Hollow shaft that joins a hand crank to its belt pulley; two a year, indoors. Distances in mm, rearward from the frame's front face:

- −15 to −3: crank hub, bore 17 H7, 5 mm keyway. It must never work loose.
- 1 to 13: housing bore 22.
- 14 to 24: 6003 bearing, bore 17, which locates the shaft.
- 24 to 29: loose sleeve.
- 29 to 56: pulley, bore 17 H7, 5 mm keyway.
- 56 to 72.7: loose sleeve.
- 72.7 to 82.7: second 6003, fitted last from the rear.
- 82.7 to 88.7: tab washer and KM3 locknut (M17 × 1).
- 90 to 108: encoder ring, bore 15, set screws.
- 109: a fixed bush.

Two 2.4 mm leads enter by a 6 mm groove across the hub's front and run along the axis. Their plugs, 3.2 × 3.5 mm end on, must pass too. Torque is 7 N m; a yank bends the front end with 10.5 N m.

Every neighbour sits on one axis, so this is a turned part, with ground seats and milled keyways. Stainless 303 cuts cleanly and needs no coating on the fits.

A 21 mm collar from −3 to 14 mm does double duty: hub on one side, front bearing on the other. The locknut clamps rings, sleeves and pulley against it. The hub seat is ground to 17.04 mm for a press fit, the front bearing seat to 17.01 mm. From there to 90 mm it is 16.99 mm, so pulley and rear bearing slide on; the encoder's end is 14.99 mm.

The bore is 8 mm, which lets one plug pass beside the other lead. It leaves 1.5 mm under the keyways, which are 3 mm deep. At the hub, 10.5 N m on that section gives at most 30 MPa, low for 303.

A notch, 6 mm wide and 5 mm long, lets the leads in from the hub's groove. At the rear, one groove takes the washer's tab and an encoder set screw. The shaft ends at 108 mm, 1 mm before the bush.

The model, in build123d:

```python
"""Output shaft."""

from build123d import *

LEAD_IN = 0.5  # chamfer of bores, pilots and shaft ends
PLATE_T = 5
GAP = 52  # between two plates
REAR_Y = PLATE_T + GAP
BACK_Y = REAR_Y + PLATE_T
LARGE_Y, LARGE_W = 29, 21
LARGE_HUB_L = 6
SHAFT_D, SHAFT_TIGHT_D, SHAFT_SLIP_D = 17, 17.01, 16.99  # ground: m5 under the front bearing, g6 elsewhere
SHAFT_PRESS_D = 17.04  # ground u6: the hub, H7, is pressed on
SHAFT_BORE, COLLAR_D = 8, 21
BEARING_W = 10
HOUSING_FLOOR = 9
WAVE_H = 1.7
TAB_TIP = 7
TAB_WAY_FLOOR = TAB_TIP - 0.2  # the groove for its inner tab also clocks the encoder ring
THREAD_Y, THREAD_RELIEF_D, THREAD_RELIEF_L = 83, 15.5, 2
KEY_W = 5
KEY_DEEP = 3
HUB_KEY_L, PULLEY_KEY_L = 12, 20  # form B, which bears over the hub's whole seat, and form A
FRONT_BEARING_Y = PLATE_T + HOUSING_FLOOR
REAR_BEARING_Y = BACK_Y + HOUSING_FLOOR + WAVE_H
PULLEY_KEY_Y = LARGE_Y + (LARGE_W + LARGE_HUB_L) / 2
TAB_Y = REAR_BEARING_Y + BEARING_W
RING_Y = 90
RING_BORE = 15
RING_L = 18
SHAFT_END = RING_Y + RING_L
HUB_T = 12
HUB_GAP = 3
CABLE_WAY_W = 6
SHAFT_NOTCH_L = 5
SHAFT_NOSE = HUB_GAP + HUB_T - 0.5


def section(*corners):
    """Half of a round piece's section, from (diameter, z) corners."""
    with BuildSketch(Plane.XZ, mode=Mode.PRIVATE) as half:
        with BuildLine():
            Polyline(*[(d / 2, z) for d, z in corners], close=True)
        make_face()
    return half.sketch


def shaft_outline():
    """(diameter, z) from the hub's end to the encoder's end."""
    seat_end, ring = FRONT_BEARING_Y + BEARING_W, RING_BORE - 0.01
    return [
        (SHAFT_PRESS_D - LEAD_IN, -SHAFT_NOSE), (SHAFT_PRESS_D, LEAD_IN - SHAFT_NOSE), (SHAFT_PRESS_D, -HUB_GAP),
        (COLLAR_D, -HUB_GAP), (COLLAR_D, FRONT_BEARING_Y),
        (SHAFT_TIGHT_D, FRONT_BEARING_Y), (SHAFT_TIGHT_D, seat_end), (SHAFT_SLIP_D, seat_end + LEAD_IN),
        (SHAFT_SLIP_D, RING_Y - LEAD_IN), (SHAFT_SLIP_D - 2 * LEAD_IN, RING_Y),  # ends in M17 x 1, which the rear bearing passes
        (ring, RING_Y), (ring, SHAFT_END - LEAD_IN), (ring - 2 * LEAD_IN, SHAFT_END),
    ]


mouth = SHAFT_BORE + 2 * LEAD_IN
with BuildPart() as shaft:
    bore = [(mouth, SHAFT_END), (SHAFT_BORE, SHAFT_END - LEAD_IN), (SHAFT_BORE, LEAD_IN - SHAFT_NOSE), (mouth, -SHAFT_NOSE)]
    revolve(section(*shaft_outline(), *bore).faces(), Axis.Z)
    with BuildSketch(Plane.XY.offset(THREAD_Y)):  # the thread's relief
        Circle(SHAFT_D / 2)
        Circle(THREAD_RELIEF_D / 2, mode=Mode.SUBTRACT)
    extrude(amount=-THREAD_RELIEF_L, mode=Mode.SUBTRACT)
    with BuildSketch(Plane((0, SHAFT_D / 2 - KEY_DEEP, 0), (0, 0, 1), (0, 1, 0))):
        with Locations((PULLEY_KEY_Y, 0)):
            SlotOverall(PULLEY_KEY_L, KEY_W)
        with Locations((-SHAFT_NOSE, 0)):  # open to the end; its round end runs out in the collar
            SlotCenterToCenter(2 * HUB_KEY_L, KEY_W)
    extrude(amount=COLLAR_D / 2, mode=Mode.SUBTRACT)
    with BuildSketch(Plane((0, TAB_WAY_FLOOR, SHAFT_END), (0, 0, 1), (0, 1, 0))):  # groove for the lock washer's tab
        SlotCenterToCenter(2 * (SHAFT_END - TAB_Y), KEY_W)
    extrude(amount=KEY_W, mode=Mode.SUBTRACT)
    with BuildSketch(Plane((0, 0, -SHAFT_NOSE), (0, 0, 1), (1, 0, 0))):  # the leads come in from the hub's groove
        SlotOverall(2 * SHAFT_NOTCH_L, CABLE_WAY_W)
    extrude(amount=SHAFT_D, mode=Mode.SUBTRACT)

result = shaft.part
```
